The cabinet of a movable training bench has level rails at front and rear, top and bottom. One rail must serve all four places; 240 are needed a year.

Measured from the rail's middle:
- Corner posts: their inner faces stand at ±670 mm. Each has an 8.2 mm slot with 4.5 mm lips, and a 7 mm access hole on the rail's axis.
- At the rear only, an upright, 40 x 40 mm, meets the rail at 0. The M8 screw in its end has a 14 mm head, which this rail must hold and a 5 mm hexagon key must reach.
- Deck: it lies on the upper rails, with M6 nuts over the rail at ±200 mm, tightened from below.
- Floor, rear panels and door stop are fixed with M6 at many places on the other faces.
- Load: 600 N down at the middle, without lasting bend.

Many M6 points on every side call for slots, not drilled threads, so I take 40 x 40 mm slotted 6063 profile and saw it to 1,340 mm.

The core bore is tapped M8, 18 mm deep, at both ends. A button screw there slides its head along the post's slot and is tightened through the post.

At the middle a 7 mm hole crosses the rail, so that the key reaches the upright's screw in the opposite slot. At ±200 mm, 6.6 mm holes take the deck's screws. An 11 mm bore through the lower lips lets a 10 mm head in, and it then sits on the slot's floor, out of the way. These holes lie in line with the slots and cost little strength.

Under 600 N the bending moment is 600 x 1.34 / 4 = 201 N m. With about 5,700 mm³ of section modulus that is 35 MPa, far below yield. All four rails get every hole, so that there is only one part to stock.

The model, in build123d:

```python
"""Front rail. It lies along z from one end at z = 0, so its middle is at z = 670; y is up."""

from collections import namedtuple
from types import SimpleNamespace as Sizes
from build123d import *

CLEARANCE = {2: 2.4, 2.5: 2.9, 3: 3.4, 4: 4.5, 5: 5.5, 6: 6.6, 8: 9}
DRILL_POINT = 0.3  # height of a drill's point over its diameter
UP, DOWN, EAST, WEST, NORTH, SOUTH = (0, 0, 1), (0, 0, -1), (1, 0, 0), (-1, 0, 0), (0, 1, 0), (0, -1, 0)
Bore = namedtuple("Bore", "at along d depth through tap tap_depth sink ream flat", defaults=(True, 0, 0, 0, False, False))


def clear(at, along, m, depth):
    return Bore(at, along, CLEARANCE[m], depth)


def hole_tool(h):
    mouth, lead = (h.tap or h.d) / 2, 0.6
    side = [(h.sink / 2 + 2 * lead, -2 * lead), (mouth, h.sink / 2 - mouth)] if h.sink else [(mouth, -lead)]
    if h.through:
        side += [(mouth, h.depth + lead), (0, h.depth + lead)]
    else:
        side += [(mouth, h.tap_depth), (h.d / 2, h.tap_depth)] * bool(h.tap) + [(h.d / 2, h.depth), (0, h.depth + DRILL_POINT * h.d * (not h.flat))]
    tool = Solid.revolve(Face(Wire.make_polygon([(r, 0, z) for r, z in [(0, side[0][1]), *side]])), 360, Axis.Z)
    return Plane(h.at, z_dir=h.along) * tool


def cut_holes(holes):
    if holes:
        add([hole_tool(h) for h in holes], mode=Mode.SUBTRACT)


WIDTH, DEPTH, DECK, HEIGHT = 1500, 1440, 900, 1710
CELL, HALF = 40, 20
SLOT, LIP, CHAMBER, SLOT_FLOOR, CORE = 8.2, 4.5, 20, 7, 6.8
CASTOR_HEIGHT, CASTOR_PLATE_T = 103, 12
FRAME_Z = CASTOR_HEIGHT + CASTOR_PLATE_T
POST_LENGTH = DECK - CELL - FRAME_Z
OPENING = POST_LENGTH - 2 * CELL  # between the lower and the upper rails
FRONT_RAIL, SIDE_RAIL, CROSS_MEMBER = WIDTH - 4 * CELL, DEPTH - 2 * CELL, WIDTH - 2 * CELL
BULKHEAD_Y, UPRIGHT_X = -380, 400
LOWER_CROSS_Y, UPPER_CROSS_Y = (220, 420), (-20, 140)  # under the controller and under the arm
DECK_BOLT_Y, DECK_BOLT_X = (-620, -460, -300, -180, 60, 180, 300, 460, 620), (-200, 200)
PLANK, END_STRIP_T, PORT_D = 4 * CELL, 3, 22
PLANK_LENGTH = WIDTH - 2 * END_STRIP_T
ARM_AT, CONSOLE_PORT, VALVE_PORT = (0, 60), (250, -580), (-440, 340)
GUARD_CAP, GUARD_RETURN = 3, 200
GUARD_POST = HEIGHT - DECK - GUARD_CAP
GUARD_BOLT_Y = (-580, -20, 580)


def slot_outline(closed):
    neck = [] if closed else [(SLOT / 2, HALF - LIP), (SLOT / 2, HALF + 1)]
    side = [(5.2, SLOT_FLOOR), (CHAMBER / 2, 11.8), (CHAMBER / 2, HALF - LIP), *neck]
    return side + [(-x, y) for x, y in side[::-1]]


def profile_section(cells=1, closed=(), corner=4):
    """closed: the faces without a slot, as angles from +y."""
    middles = [CELL * (k - (cells - 1) / 2) for k in range(cells)]
    with BuildSketch() as section:
        RectangleRounded(CELL * cells, CELL, corner)
        for x, angle in [(x, a) for x in middles for a in (0, 180)] + [(middles[0], 90), (middles[-1], 270)]:
            with Locations(Pos(x, 0) * Rot(0, 0, angle)):
                Polygon(*slot_outline(angle in closed), align=None, mode=Mode.SUBTRACT)
        with Locations([(x, 0) for x in middles]):
            Circle(CORE / 2, mode=Mode.SUBTRACT)
        with GridLocations(CELL * cells - 10, CELL - 10, 2, 2):
            RectangleRounded(5, 5, 1.5, mode=Mode.SUBTRACT)
        for x in middles[1:]:
            side = [(7.5, -17.5), (7.5, -10), (13, -4.5), (13, 4.5), (7.5, 10), (7.5, 17.5)]
            with Locations((x - HALF, 0)):
                Polygon(*side, *[(-u, v) for u, v in side[::-1]], align=None, mode=Mode.SUBTRACT)
    return section.sketch


def bar(length, holes=(), **section):
    return Sizes(length=length, holes=list(holes), section=section)


def end_tap(x, z, along, depth=18):
    return Bore((x, 0, z), along, CORE, depth + 1, False, 8, depth)


def end_taps(length):
    return [end_tap(0, 0, UP), end_tap(0, length, DOWN)]


def key_hole(z, along, x=0, width=CELL):
    """Lets the key reach a screw whose head lies in the opposite slot."""
    return Bore((x - along[0] * width / 2, -along[1] * HALF, z), along, 7, width)


def slot_bolt(z, along):
    """For a screw across the profile, whose head passes the lips and sits on the slot's floor."""
    at = (0, -along[1] * HALF, z)
    return [clear(at, along, 6, CELL), Bore(at, along, 11, LIP + 0.5, False)]


def side_rail(cross_y, bolt_y=()):
    return bar(SIDE_RAIL, [*end_taps(SIDE_RAIL), key_hole(SIDE_RAIL / 2, NORTH), *[key_hole(SIDE_RAIL / 2 + y, EAST) for y in (BULKHEAD_Y, *cross_y)], *[h for y in bolt_y for h in slot_bolt(SIDE_RAIL / 2 + y, NORTH)]])


def plank(port=None):
    y = port and (port[1] + DEPTH / 2) % PLANK - PLANK / 2
    return bar(PLANK_LENGTH, [Bore((y, HALF, port[0] + PLANK_LENGTH / 2), SOUTH, PORT_D, CELL)] if port else [], cells=4, corner=1.5)


GUARD_ENDS = (HALF, GUARD_POST - HALF)
BARS = {
    "Corner post": bar(POST_LENGTH, [*[end_tap(x, 0, UP, 15) for x in (-HALF, HALF)], *[h for z in (HALF, POST_LENGTH - HALF) for h in (key_hole(z, WEST, 0, 2 * CELL), key_hole(z, NORTH, HALF))]], cells=2),
    "Front rail": bar(FRONT_RAIL, [*end_taps(FRONT_RAIL), key_hole(FRONT_RAIL / 2, NORTH), *[h for x in DECK_BOLT_X for h in slot_bolt(FRONT_RAIL / 2 + x, NORTH)]]),
    "Lower side rail": side_rail(LOWER_CROSS_Y),
    "Upper side rail": side_rail(UPPER_CROSS_Y, DECK_BOLT_Y),
    "Cross member": bar(CROSS_MEMBER, [*end_taps(CROSS_MEMBER), *[key_hole(CROSS_MEMBER / 2 + s * UPRIGHT_X, NORTH) for s in (-1, 1)], *[h for x in DECK_BOLT_X for h in slot_bolt(CROSS_MEMBER / 2 + x, NORTH)]]),
    "Mullion": bar(OPENING, end_taps(OPENING)),
    "Deck plank": plank(), "Console plank": plank(CONSOLE_PORT), "Arm plank": plank(ARM_AT), "Valve plank": plank(VALVE_PORT),
    "Guard corner post": bar(GUARD_POST, [key_hole(z, way) for z in GUARD_ENDS for way in (WEST, SOUTH)], closed=(0, 270), corner=2),
    "Guard end post": bar(GUARD_POST, [key_hole(z, WEST) for z in GUARD_ENDS], closed=(0,), corner=2),
    "Guard top rail": bar(SIDE_RAIL, end_taps(SIDE_RAIL), closed=(0, 270), corner=2),
    "Guard top return": bar(GUARD_RETURN, end_taps(GUARD_RETURN), closed=(0, 270), corner=2),
    "Guard foot rail": bar(SIDE_RAIL, [*end_taps(SIDE_RAIL), *[h for y in GUARD_BOLT_Y[::2] for h in slot_bolt(SIDE_RAIL / 2 + y, SOUTH)]], closed=(270,), corner=2),
    "Guard foot return": bar(GUARD_RETURN, [*end_taps(GUARD_RETURN), *slot_bolt(GUARD_RETURN / 2, SOUTH)], closed=(270,), corner=2),
}
STAND_POST = 240
BARS["Tool stand post"] = bar(STAND_POST, [end_tap(x, z, way) for x in (-HALF, HALF) for z, way in ((0, UP), (STAND_POST, DOWN))], cells=2)
b = BARS["Front rail"]

section = profile_section(**b.section)
with BuildPart() as piece:
    extrude(section, amount=b.length)
    cut_holes(b.holes)

result = piece.part
```
